The fixed inner face of a dial indicator shows how many turns the main pointer has made. Datum: the dial's centre (right, up) and the front of the plate on which the face lies.

- Counting pointer: axis at (5.45, 6.06), 4.6 mm long, its hub 0.8 mm in front of the plate. It starts pointing right and turns anticlockwise, 180 degrees for 1 mm; one turn of the main pointer is 0.2 mm.
- Arbors of 0.8 mm pass through at (0, 0) and at the counting pointer's axis.
- Plate: tapped M2 at (0, 18.2) and (0, -18.2), for screws with heads 4 mm across and 0.5 mm thick.
- A turning scale ring, bore 31.6 mm, lies 1.2 mm in front of the plate. It should hide the screws and the face's edge.
- Room: 50 mm across.
- Must stay legible under oil mist and wiping in service.
- 8,000 a year.

Only 1.2 mm is free under the ring, and 0.5 mm of that goes to the screw heads. A 0.5 mm sheet leaves 0.2 mm of air. The disc is 42 mm across: it carries the whole of each screw head, and its edge lies 5.2 mm under the ring.

The counting scale is a half circle of 5 mm radius above the pointer's axis. Six ticks, 36 degrees apart, mark the five turns of 0.2 mm. They are 1 mm long, so the 4.6 mm pointer reaches over them.

The arbors pass through 1.6 mm holes with 0.4 mm to spare all round. The screw holes are 2.2 mm.

The material is 5052 aluminium, blanked and painted white. Lines 0.2 mm wide are engraved 0.17 mm deep and filled with black, so wiping does not rub them off, and 0.33 mm of sheet remains beneath.

The model, in CadQuery:

```python
"""Inner dial."""

from math import cos, radians, sin
import cadquery as cq


def polar(r, angle, centre=(0, 0)):
    return centre[0] + r * cos(radians(angle)), centre[1] + r * sin(radians(angle))


CENTRE = (0, 0)
M2_CLEAR = 2.2
COUNTER, COUNTER_R, COUNTER_TICK, COUNTER_DIVISIONS = polar(8.15, 48), 5, 1, 5
TICK_W = 0.2
DIAL_T = 0.5
DIAL_D = 42
DIAL_HOLE = 1.6
TICK_DEPTH = 0.17
DIAL_SCREWS = [polar(18.2, a) for a in (90, 270)]  # under the scale ring


def engraving(r, length=None):
    """A vee line in the dial's face: a tick inward from r, or the half circle of that radius."""
    vee = [(-TICK_W / 2, DIAL_T), (0, DIAL_T - TICK_DEPTH), (TICK_W / 2, DIAL_T)]
    if length:
        return cq.Workplane("YZ", origin=(r, 0, 0)).polyline(vee).close().extrude(-length)
    return (
        cq.Workplane("XZ")
        .polyline([(r + x, z) for x, z in vee])
        .close()
        .revolve(180, (0, 0, 0), (0, 1, 0))
    )


dial = (
    cq.Workplane("XY")
    .circle(DIAL_D / 2)
    .extrude(DIAL_T)
    .faces(">Z")
    .workplane(origin=(0, 0, 0))
    .pushPoints([CENTRE, COUNTER])
    .hole(DIAL_HOLE)
    .faces(">Z")
    .workplane(origin=(0, 0, 0))
    .pushPoints(DIAL_SCREWS)
    .hole(M2_CLEAR)
)

dial = dial.cut(engraving(COUNTER_R).translate((*COUNTER, 0)))
tick = engraving(COUNTER_R, COUNTER_TICK)
for i in range(COUNTER_DIVISIONS + 1):
    angle = i * 180 / COUNTER_DIVISIONS
    dial = dial.cut(tick.rotate((0, 0, 0), (0, 0, 1), angle).translate((*COUNTER, 0)))

result = dial
```
